A washing drone takes water from a hose below and sends it forward through a lance. This part turns the flow and carries both pipes under the payload plate. 300 a year.

Datum: the plate's underside, at the plate's centre. The 3 mm plate has four 4.5 mm holes, 9 mm left and right of centre, at 10 mm behind it and 26 mm ahead.
- Inlet: vertical, on the centre, its seat facing down 89 mm below the plate.
- Outlet: level and straight ahead, its axis 56 mm below the plate, its seat 33 mm ahead of centre.

Both pipes have an M20 × 1.5 stud 13 mm long, and seal on a flat ring of 20 × 26 mm. They have a 12 mm bore.

The water is at 10 bar, and the jet pushes the lance back with about 35 N. The lance has a second support further forward.

Two threaded ports at a right angle, with solid metal up to the plate: a plain block does this with no welded or bonded joint under pressure. I saw it from 30 × 50 mm flat bar of 6061, face the ends, and drill and tap the ports on the mill. At 300 a year a casting would still need all of that machining.

The width of 30 mm comes from the sealing rings, which are 26 mm across and need a flat seat all round. It leaves 5 mm beside each M20 thread. At 10 bar that is about 1 MPa × 10/5 = 2 MPa.

A 14 mm bore rises from the inlet and meets the outlet's 12 mm bore on the centreline, so the turn doesn't choke the pipes. The threads run 14 mm deep for studs of 13, and the shoulders seat before the studs bottom. Four M4 threads in the top, 11 mm deep, end well above the water.

The model, in CadQuery:

```python
"""Elbow block. x = y = 0 is the plate's centre, and +y is ahead; z = 0 is the ground, 222.2 below the plate's underside."""

import math
import cadquery as cq

UP, DOWN = (0, 0, 1), (0, 0, -1)
SIDES = (1, -1)


def tan(degrees):
    return math.tan(math.radians(degrees))


PITCH = {4: 0.7, 20: 1.5}
DRILL_POINT = 0.3


def core_d(d, tapped):
    if not tapped:
        return d
    core = d - PITCH[d]
    return round(core, 2) if core < 13 else math.ceil(4 * core) / 4


def drilled(at, along, d, depth, tapped=0):
    """What the drill and tap take out."""
    core = core_d(d, tapped)
    shape = [(0, 0), (d / 2, 0)]
    if tapped:
        shape += [(d / 2, tapped), (core / 2, tapped)]
    shape += [(core / 2, depth), (0, depth + DRILL_POINT * core)]
    across = cq.Vector(1, 0, 0)
    plane = cq.Plane(origin=at, xDir=across, normal=across.cross(cq.Vector(along)))
    return cq.Workplane(plane).polyline(shape).close().revolve(360, (0, 0), (0, 1))


RAIL_X = 156
LEG_Y = 232
FOOT_D = 36
LEG_KNEE, LEG_TOE = cq.Vector(RAIL_X, LEG_Y, 412), cq.Vector(264, 424, FOOT_D / 2)
LEG_UP = (LEG_KNEE - LEG_TOE).normalized()
TEE_Z = 232
TEE_AT = LEG_TOE + LEG_UP * ((TEE_Z - LEG_TOE.z) / LEG_UP.z)
BRACE_UP = cq.Vector(0, LEG_UP.y, LEG_UP.z).normalized()  # the drone's front legs and the tube that braces them lie in one plane; the plate's underside is level with the top of that tube's middle, which lies lower than its ends
BRACE_ANGLE = math.degrees(math.asin(-LEG_UP.x))
BRACE_D = 16
BRACE_BEND_X = 125
BRACE_MIDDLE = cq.Vector(0, TEE_AT.y, TEE_AT.z) - BRACE_UP * ((TEE_AT.x - BRACE_BEND_X) * tan(BRACE_ANGLE))
PAYLOAD_Z = BRACE_MIDDLE.z + BRACE_D / 2
LANCE_Z = 166
WATER_D = 12
PORT_THREAD = 20
PORT_L = 13
ELBOW_HALF, ELBOW_Y, ELBOW_FOOT = 15, (-17, 33), 133
ELBOW_SCREWS = [(side * 9, y) for side in SIDES for y in (-10, 26)]
ELBOW_TOP_HOLES = [((x, y, PAYLOAD_Z), DOWN, 4, 14, 11) for x, y in ELBOW_SCREWS]
ELBOW_IN_HOLES = [((0, 0, ELBOW_FOOT), UP, WATER_D + 2, LANCE_Z - ELBOW_FOOT + 8), ((0, 0, ELBOW_FOOT), UP, PORT_THREAD, PORT_L + 4, PORT_L + 1)]
ELBOW_OUT_HOLES = [((0, ELBOW_Y[1], LANCE_Z), (0, -1, 0), WATER_D, ELBOW_Y[1]), ((0, ELBOW_Y[1], LANCE_Z), (0, -1, 0), PORT_THREAD, PORT_L + 4, PORT_L + 1)]

block = cq.Workplane("XY", origin=(0, sum(ELBOW_Y) / 2, ELBOW_FOOT)).box(
    2 * ELBOW_HALF, ELBOW_Y[1] - ELBOW_Y[0], PAYLOAD_Z - ELBOW_FOOT, centered=(True, True, False)
)
for hole in [*ELBOW_TOP_HOLES, *ELBOW_IN_HOLES, *ELBOW_OUT_HOLES]:
    block = block.cut(drilled(*hole))

result = block
```
